A control terminal block of PA6-GF30 V0 is open underneath, because its 47 brass strips are pushed in from there. Close it afterwards. Datum: block's middle (x), front (y = 0) and underside (z = 0).

- Opening: x = ±121.2, y = 3 to 41; its end walls lean in by 1 degree.
- Strips: 2 wide, 5.08 apart. Their legs come down at y = 11 and 27 by turns, and their tails run back flat under z = 0, 1.5 thick.
- Behind y = 41 the block has its own ribs between the tails, 2 wide and 4.5 deep.
- Sliding wipers, 1.8 wide, press on the tails from below and travel forward to y = 4 as the breaker that carries them is racked out. When it is then drawn out, they leave the block by the front, and they come back in there. Their carrier passes at z = -5.5.
- Neighbouring tails must stay apart at 4 kV impulse, and a finger must not reach them.
- It must never come loose.

25,000 a year.

A plain lid can't pass the legs, so the guard is a comb: a bar across the front of the opening, and 48 ribs that run back from it between the strips. I mould it in the block's own PA6-GF30 V0, so that the two can be welded by ultrasound.

Bar and ribs enter the block by 3, and its walls locate them. The bar ends at y = 8, 3 ahead of the first legs. The ribs are 2 wide in the 3.08 between strips, which leaves about 0.5 on each side.

Below the block the ribs hang 4.5 down, in line with the block's own. They stand 3 below the tails, so a fingertip rests on ribs and not on brass, and they still clear the wipers' carrier by 1. Their front ends are thinned to 0.8 to lead the wipers in.

The tool parts at z = 0, where the ribs are widest. A small pad at one end, under the block's edge, takes the gate.

A guard that filled the opening size for size couldn't be welded reliably: nothing would stand proud to melt, and 0.1 too much at each end would keep it out. So the bar's front face stands 0.3 proud of the opening from z = 0 to 2, between the first rib and the last, and the last 1 above that is 0.2 clear as a lead-in. The ribs' rear ends bear on the opening's rear wall and hold the bar to its weld. The welding fixture must back the block's front wall, or that wall bows away from the joint.

Each end of the bar is 0.3 clear. Pushed over by that much, the ribs still stand 0.2 off the strips.

CAD program (build123d, mm):

```python
"""Terminal guard, drawn where it stands in the breaker: the brief's y = 0 is y = 78 here, and its z = 0 is z = 377.5."""

from functools import cache
from math import radians, tan
from build123d import *

def span(middle, size):
    return (middle - size / 2, middle + size / 2)


def inset(ends, by):
    return (ends[0] + by, ends[1] - by)


O = (0, 0)
WALL = 3
DRAFT = 0.5
CORE_DRAFT = 1
CASE_FRONT = 150
WAYS, WAY_PITCH = (24, 23), 10.16
ROW_Y = (89, 105)
ROW_LEDGE = (407, 422)
BLOCK_X = 122.7
BLOCK_FRONT = 78
BLOCK_REAR = 122
BLOCK_Z = (377.5, 438)
BLOCK_LEAN = 1.1
STRIP_T = 1.5
TAIL_RIB_W, TAIL_RIB_DROP = 2, 4.5  # ribs part the tails over their whole length, and keep a finger 2.8 off them
GUARD_GATE = (BLOCK_FRONT + 4, BLOCK_FRONT + 10)
TAIL_RIBS = [((k - sum(WAYS) / 2) * WAY_PITCH / 2, 0) for k in range(sum(WAYS) + 1)]
AXES = {"x": (1, 0, 0), "y": (0, 1, 0), "z": (0, 0, 1)}


def point(axis, at, along):
    return {"x": (along, *at), "y": (at[0], along, at[1]), "z": (*at, along)}[axis]


def toward(axis, at, start, end):
    """A plane at start whose normal looks toward end."""
    return Plane(point(axis, at, start), x_dir=AXES["y" if axis == "x" else "x"], z_dir=Vector(AXES[axis]) * (end - start))


def prism(sketch, axis, start, end, mode=Mode.ADD):
    plane = {"x": Plane.YZ, "y": Plane.XZ, "z": Plane.XY}[axis]
    extrude(Pos(point(axis, O, start)) * (plane * sketch), end - start, dir=AXES[axis], mode=mode)


def tapered(sketch, axis, start, end, mode=Mode.ADD):
    """A prism that narrows toward end by the draft."""
    with BuildPart(mode=Mode.PRIVATE) as pad:
        extrude(sketch, abs(end - start), taper=DRAFT)
        if (end > start) == (axis == "y"):
            mirror(about=Plane.XZ, mode=Mode.REPLACE)
    with Locations(toward(axis, O, start, end).location):
        add(pad.part, mode=mode)


def drafted(axis, u, v, start, end, mode=Mode.ADD, radius=0, draft=DRAFT, places=(O,), edge=0):
    """Pads or pockets that span u and v at start and narrow toward end (or widen, if draft is negative); edge rounds the narrow end."""
    if draft < 0:
        grown = abs(end - start) * tan(radians(draft))
        u, v, start, end = inset(u, grown), inset(v, grown), end, start
    with BuildPart(mode=Mode.PRIVATE) as pad:
        with BuildSketch() as foot:
            Rectangle(u[1] - u[0], v[1] - v[0])
            if radius:
                fillet(foot.vertices(), radius)
        extrude(amount=abs(end - start), taper=abs(draft))
        if edge:
            fillet(pad.faces().sort_by(Axis.Z)[-1].edges(), edge)
    with Locations([toward(axis, (sum(u) / 2 + a, sum(v) / 2 + b), start, end).location for a, b in places]):
        add(pad.part, mode=mode)


def outline(*corners):
    """A polygon of corners (u, v), or (u, v, radius) where they are rounded."""
    if sum(p[0] * q[1] - q[0] * p[1] for p, q in zip(corners, corners[1:] + corners[:1])) < 0:
        corners = corners[::-1]
    with BuildSketch(mode=Mode.PRIVATE) as sketch:
        Polygon(*[c[:2] for c in corners], align=None)
        for corner in corners:
            if corner[2:]:
                fillet(sketch.vertices().sort_by_distance((*corner[:2], 0))[0], corner[2])
    return sketch.sketch


def terminal_hollow():
    (foot, top), (low, high) = BLOCK_Z, ROW_LEDGE
    first, second = (y + STRIP_T for y in ROW_Y)
    with BuildPart(mode=Mode.PRIVATE) as hollow:
        prism(outline(
            (BLOCK_FRONT + WALL, foot), (BLOCK_FRONT + WALL + 0.2, 396), (first - 6, low - WALL), (first + WALL, low - WALL), (first + WALL + 0.2, high - WALL),
            (second + WALL, high - WALL), (second + WALL + 0.2, top - WALL), (BLOCK_REAR - WALL - BLOCK_LEAN, top - WALL), (BLOCK_REAR - WALL, foot)), "x", -BLOCK_X, BLOCK_X)
        drafted("z", span(0, 2 * BLOCK_X - 3), (0, CASE_FRONT), foot, top, Mode.INTERSECT, draft=CORE_DRAFT)
    return hollow.part


def tail_ribs(front, rear, nose):
    """Ribs between the strips' tails, whose noses lead the wipers in."""
    half = [(nose / 2, front), (TAIL_RIB_W / 2, front + WALL), (TAIL_RIB_W / 2, rear)]
    with BuildPart(mode=Mode.PRIVATE) as rib:
        tapered(outline(*half, *[(-x, y) for x, y in half[::-1]]), "z", BLOCK_Z[0], BLOCK_Z[0] - TAIL_RIB_DROP)
    with Locations(TAIL_RIBS):
        add(rib.part)


@cache
def make_terminal_guard():
    """A comb that closes the terminal block's underside once the strips are in; its ribs run on in those of the block."""
    foot, front, rear = BLOCK_Z[0], BLOCK_FRONT + WALL, BLOCK_REAR - WALL
    with BuildPart() as guard:
        drafted("z", span(0, 2 * BLOCK_X - 3.6), (front + 0.2, ROW_Y[0] - 3), foot, foot + WALL)  # 0.3 clear at each end, 0.2 in front
        drafted("z", span(0, TAIL_RIB_W), (front + 1, BLOCK_REAR), foot, foot + WALL, places=TAIL_RIBS)
        add(terminal_hollow(), mode=Mode.INTERSECT)  # bar and ribs enter the block, whose walls locate them
        drafted("z", (TAIL_RIBS[0][0], TAIL_RIBS[-1][0]), (front - 0.3, front + 2), foot, foot + 2)  # shear joint: 0.3 proud, for the ultrasound to melt
        tail_ribs(BLOCK_FRONT + 1, rear, 0.8)
        drafted("z", (TAIL_RIBS[-1][0], BLOCK_X - 1), GUARD_GATE, foot, foot - WALL)  # pad for the gate
    return guard.part


result = make_terminal_guard()
```
